Two shells clamp a pair of rotor arms at each end of a drone's frame. Design the upper shell; we build 8,000 a year.

Datum: midway between the arm roots, x across, y outward, z up. The arms are 40 mm tubes through (±109, 0, 0), 40° from x and rising 1.25°; each starts 8 mm inboard of its root. The lower shell's rim lies at z = −0.3, with M5 threads at (±136, 64), (±177, 15), (±147, −18) and (±88, 42). Side beams, 22 mm wide, have their tops at z = 31, x = ±109, and end at y = −42. They have M5 threads at y = −72 and −52, and 6 mm pins at −84 and −62.

On top go a handle post over each beam end, held by the same M5 threads, M10 × 1 antennas at (±114, 4.5) and a latch on 4 mm rivets at (±16, −23). A socket 26 mm wide passes the outer wall, up to z = 11. Each rotor lifts 540 N, 818 mm from the root.

Thrust levers each tube up against this shell at the clamp's mouth, 76 mm out from the root: 540 × 826 / 84 = 5.3 kN at least. Two M5 screws straddle the tube close to the mouth. At 4 N m each holds about 4 kN, and the joint is to be load tested.

A box with ears, ribs and two angled seats suits die casting in A380 at this volume. Walls are 3 mm with 1.5° of draft. Round each tube a snout leaves 5.5 mm of metal. Inside, a cross rib, two keels and two webs back up the tube's inner end.

The rims stand 2 mm apart, so the shells grip the tube first. Lands and heels at the screws meet the lower rim after 0.15 mm of squeeze, which keeps the ears from bending further.

Tabs 5 mm thick lie on the beams. Their pin holes take the shear, and sloping pads spread the load into the floor. Holes are drilled in a jig after casting. The antennas' two, drawn at 10 mm, are drilled 9 mm and tapped M10 × 1.

The model, in FreeCAD:

```python
"""Upper cross member."""

import math

import FreeCAD as App
import Part
from FreeCAD import Vector

CLEAR = {3: 3.4, 4: 4.5, 5: 5.5, 6: 6.6, 8: 8.4}  # ISO 273 holes
RIVET_HOLE = 4.1
ROOT_X = 109
ROOT_Y = 210
ARM_SWEEP = 40
ARM_RISE = 1.25
TUBE_D = 40
INNER_START = -8
MEMBER_WALL, MEMBER_DRAFT, MEMBER_IN, MEMBER_OUT = 3, 1.5, -40, 36
MEMBER_RIM, MEMBER_DEPTH = {1: 1.7, -1: -0.3}, 36
SEAT_HALF, SEAT_END, SNOUT_END, SNOUT_D = 32, 42, 76, 51
EAR_T, TAB_T, TAB_END, TAB_ROOT = 10, 5, 114, 179
RIB_REACH = (48, SEAT_HALF)  # to either side of the tube
SEAT_EARS, WALL_EAR = [(62, 32), (62, -32), (18, -38)], (88, 42)
EAR_LAND, EAR_HEEL = 11.5, [(6.4, 3), (3, 5.7)]  # ears on a wall bear on a land, those on a snout on a heel outside the screw
EAR_PINCH = 0.15  # the screws (4 N m) squeeze the tube by so much before lands and heels meet
KEEL_T = 4
KEEL_Y = 11
TAB_SCREWS_Y = (138, 158)
TAB_PINS_Y, TAB_PIN = (126, 148), 6  # spring pins carry the rotors' moment into the beams, 2.3 kN each at full thrust
PORT = (26, 11)  # width and half height of the cable port
BEAM_W = 22
BEAM_TOP = MEMBER_DEPTH - TAB_T
SLAM_Y = -23
SLAM_RIVET_X = 16
MIDDLE = [(0, 0)]
SIDES = (1, -1)


def polar(radius, angle, centre=(0, 0)):
    return centre[0] + radius * math.cos(math.radians(angle)), centre[1] + radius * math.sin(math.radians(angle))


def slope(angle):
    return math.tan(math.radians(angle))


def pair(u, v):
    return [(u, v), (-u, v)]


def mirrored(half):
    """An outline from its right half."""
    return [*half, *((-p[0], *p[1:]) for p in reversed(half) if p[0])]


def outline(corners, z=0, inset=0):
    """A wire at height z through counterclockwise corners (u, v) or (u, v, radius), moved inwards by inset."""
    points = [Vector(c[0], c[1], z) for c in corners]
    bends = []
    for i, corner in enumerate(corners):
        p = points[i]
        before = (p - points[i - 1]).normalize()
        after = (points[(i + 1) % len(points)] - p).normalize()
        n1, n2 = Vector(-before.y, before.x, 0), Vector(-after.y, after.x, 0)
        p = p + (n1 + n2) * (inset / (1 + n1.dot(n2)))
        if len(corner) > 2:
            turn = math.atan2(before.cross(after).z, before.dot(after))
            radius = corner[2] - math.copysign(inset, turn)
            length = radius * math.tan(abs(turn) / 2)
            inward = (after - before).normalize()
            middle = p + inward * (radius / math.cos(turn / 2) - radius)
            bends.append([p - before * length, middle, p + after * length])
        else:
            bends.append([p])
    edges = []
    for i, bend in enumerate(bends):
        if len(bend) > 1:
            edges.append(Part.Arc(*bend).toShape())
        edges.append(Part.LineSegment(bend[-1], bends[(i + 1) % len(bends)][0]).toShape())
    return Part.Wire(edges)


def prism(corners, a, b, at=MIDDLE, draft=0, inset=0):
    """Solids from height a to height b, which narrow towards b. Their corners are all rounded or all sharp."""
    ends = [outline(corners, a, inset), outline(corners, b, inset + abs(b - a) * slope(draft))]
    if len(corners[0]) > 2:
        solid = Part.makeLoft(ends, True, True)
    else:
        near, far = ([v.Point for v in wire.OrderedVertexes] for wire in ends)
        faces = [Part.Face(wire) for wire in ends]
        for i in range(len(near)):
            faces.append(Part.Face(Part.makePolygon([near[i - 1], near[i], far[i], far[i - 1], near[i - 1]])))
        solid = Part.Solid(Part.Shell(faces))
    return [solid.translated(Vector(u, v, 0)) for u, v in at]


def slab(width, height, radius, a, b, at=MIDDLE, draft=0):
    u, v = width / 2, height / 2
    corners = [(-u, -v), (u, -v), (u, v), (-u, v)]
    if radius:
        corners = [(*c, radius) for c in corners]
    return prism(corners, a, b, at, draft)


def hole(d, a, b, at):
    return [Part.makeCylinder(d / 2, b - a, Vector(u, v, a)) for u, v in at]


def round_top(solid, z, radius):
    """Rounds the edges of the face at height z."""
    return solid.makeFillet(radius, [e for e in solid.Edges if e.CenterOfMass.z > z - 0.01])


def on_seat(along, across):
    """A place in the cross member's plan, from its distances along and across the arm."""
    return polar(across, ARM_SWEEP + 90, polar(along, ARM_SWEEP, (ROOT_X, 0)))


MEMBER_SCREWS = [p for x, y in [*(on_seat(*e) for e in SEAT_EARS), WALL_EAR] for p in pair(x, y)]
WALL_SCREWS = MEMBER_SCREWS[4:]
TAB_SCREWS, TAB_PINS = ([p for y in rows for p in pair(ROOT_X, y - ROOT_Y)] for rows in (TAB_SCREWS_Y, TAB_PINS_Y))
MEMBER_PLAN = mirrored([(115, MEMBER_IN, 6), (*on_seat(SEAT_END, -SEAT_HALF), 8), (*on_seat(SEAT_END, SEAT_HALF), 8), (102, MEMBER_OUT, 6)])
SEAT = App.Placement(Vector(ROOT_X, 0, 0), App.Rotation(Vector(0, 0, 1), ARM_SWEEP))
ARM = SEAT * App.Placement(Vector(0, 0, 0), App.Rotation(Vector(0, 1, 0), -ARM_RISE))


def both(shape):
    # mirror() applies a shape's own placement twice, a compound has none
    return [shape, Part.Compound([shape]).mirror(Vector(0, 0, 0), Vector(1, 0, 0)).Solids[0]]


def seated(shapes):
    """Puts shapes on both arms' seats."""
    return [s for shape in shapes for s in both(shape.transformed(SEAT.toMatrix()))]


rim, depth = MEMBER_RIM[1], MEMBER_DEPTH
floor = depth - MEMBER_WALL
land = MEMBER_RIM[-1] + EAR_PINCH

# Where the arm tubes, the side beams and the cables enter the shell
bore = Part.makeCylinder(TUBE_D / 2, SNOUT_END + 5 - (INNER_START - 2), Vector(SNOUT_END + 5, 0, 0), Vector(-1, 0, 0))
openings = both(bore.transformed(ARM.toMatrix()))
openings += slab(BEAM_W + 5.5, 70, 3, rim, BEAM_TOP, pair(ROOT_X, MEMBER_IN - 27), draft=3)
port = Part.Face(outline([(-PORT[0] / 2 - 1, -1), (PORT[0] / 2 + 1, -1), (PORT[0] / 2, PORT[1], 4), (-PORT[0] / 2, PORT[1], 4)]))
port.rotate(Vector(0, 0, 0), Vector(1, 0, 0), 90)
port.translate(Vector(0, MEMBER_OUT - 6, 0))
openings.append(port.extrude(Vector(0, 7, 0)))

# Snouts clamp the arm tubes
profile = Part.Face(outline([(SEAT_END - 6, 0), (SNOUT_END + 1, 0), (SNOUT_END + 1, 15), (SNOUT_END - 1, SNOUT_D / 2, 1.5), (SEAT_END - 6, SNOUT_D / 2)]))
profile.rotate(Vector(0, 0, 0), Vector(1, 0, 0), -90)
snout = profile.revolve(Vector(0, 0, 0), Vector(1, 0, 0), 360).transformed(ARM.toMatrix())
half_snout = snout.common(Part.makeBox(200, 200, 50, Vector(50, -50, rim)))

# A rib from wall to wall at the tube's end, parted for the antenna's lead; two keels tie it to the snout, two webs to the walls
saddle = []
for s, reach in zip(SIDES, RIB_REACH):
    saddle += slab(5, reach, 0, floor + 1, rim + 1, [(-3, s * (reach / 2 + 3))], draft=MEMBER_DRAFT)
saddle += slab(SEAT_END + 3, KEEL_T, 0, floor + 1, KEEL_Y, [((SEAT_END - 3) / 2, s * KEEL_Y) for s in SIDES], draft=MEMBER_DRAFT)
saddle += slab(KEEL_T, SEAT_HALF - KEEL_Y, 0, floor + 1, rim + 1, [(SEAT_EARS[2][0], s * (SEAT_HALF + KEEL_Y) / 2) for s in SIDES], draft=MEMBER_DRAFT)

room = round_top(prism(MEMBER_PLAN, rim, floor, draft=MEMBER_DRAFT, inset=MEMBER_WALL)[0], floor, 2)
room = room.cut(seated(saddle))
room = room.cut(slab(44, 44, 8, floor + 1, BEAM_TOP, pair(ROOT_X + 3, MEMBER_IN + 10), draft=30))  # pads spread the tabs' load into the floor
room = room.removeSplitter()

ears = []
for along, across in SEAT_EARS:
    ears += slab(15, 23, 6, rim, rim + EAR_T, [(along, across - math.copysign(5.5, across))], draft=3)
for along, across in SEAT_EARS[:2]:
    s = math.copysign(1, across)
    ears += prism([(s * u, s * v) for u, v in mirrored(EAR_HEEL)], rim, land, [(along, across)], draft=5)

member = round_top(prism(MEMBER_PLAN, rim, depth, draft=MEMBER_DRAFT)[0], depth, 5)
member = member.multiFuse([
    *both(half_snout),
    *seated(ears),
    *slab(15, 17, 6, rim, rim + EAR_T, pair(WALL_EAR[0], WALL_EAR[1] - 2.5), draft=3),
    *slab(BEAM_W - 0.5, TAB_ROOT - TAB_END, 4, BEAM_TOP, depth, pair(ROOT_X, (TAB_END + TAB_ROOT) / 2 - ROOT_Y), draft=3),
]).removeSplitter()
member = member.cut(room)
member = member.cut(openings).removeSplitter()
member = member.multiFuse([
    Part.makeCone(EAR_LAND / 2, EAR_LAND / 2 - (rim - land) * slope(5), rim - land, Vector(x, y, rim), Vector(0, 0, -1))
    for x, y in WALL_SCREWS
]).removeSplitter()

ANTENNAS = pair(*on_seat(7, 0))

member = member.cut([
    *hole(CLEAR[5], MEMBER_RIM[-1], rim + EAR_T, MEMBER_SCREWS),
    *hole(CLEAR[5], BEAM_TOP, depth, TAB_SCREWS),
    *hole(TAB_PIN, BEAM_TOP, depth, TAB_PINS),
    *hole(RIVET_HOLE, BEAM_TOP, depth, pair(SLAM_RIVET_X, SLAM_Y)),
    *hole(10, BEAM_TOP - 6, depth, ANTENNAS),
])

result = member.removeSplitter()
Part.show(result)
```
